In a vending machine for keychains, up to nine keychains of 50 g hang by wire loops, 7 mm wide inside, on a level rod that turns with a wire helix around it; each turn pushes one loop off the tip. The rod is welded into a hub with a 6 mm bore, 18 mm deep from the hub's front face. Measured forward from that face, the helix, 16 mm inside, ends at 316 mm, and two fixed blocks begin at 320 mm, before which the loop must drop free. Each machine has four such hooks, which makes 800 rods a year, for indoor use.

A plain bar does the whole job: 6 mm bright 304, sawn to 328 mm. It fills the 18 mm bore and stands 310 mm out of the hub.

That length puts the tip 6 mm short of the helix's end, so the last turn of wire carries a loop clear of the rod. It also leaves 10 mm before the blocks for the loop to fall.

Nine keychains weigh 4.4 N and the free rod 0.7 N. Spread over 310 mm, they bend it with 5.1 × 155 = 790 N mm, or 37 MPa in a 6 mm section. The tip sinks about 1.5 mm, well within the 5 mm between rod and helix. The 7 mm loops keep 1 mm of play. Stainless bar needs no coating, which the sliding loops would soon wear through.

The model, in CadQuery:

```python
"""Hook rod. It lies along z, which points forward; the hub's front face is at z = 80."""

import cadquery as cq

SHAFT_D = 6
ROD_Z = (62, 390)

result = (
    cq.Workplane("XY")
    .workplane(offset=ROD_Z[0])
    .circle(SHAFT_D / 2)
    .extrude(ROD_Z[1] - ROD_Z[0])
)
```
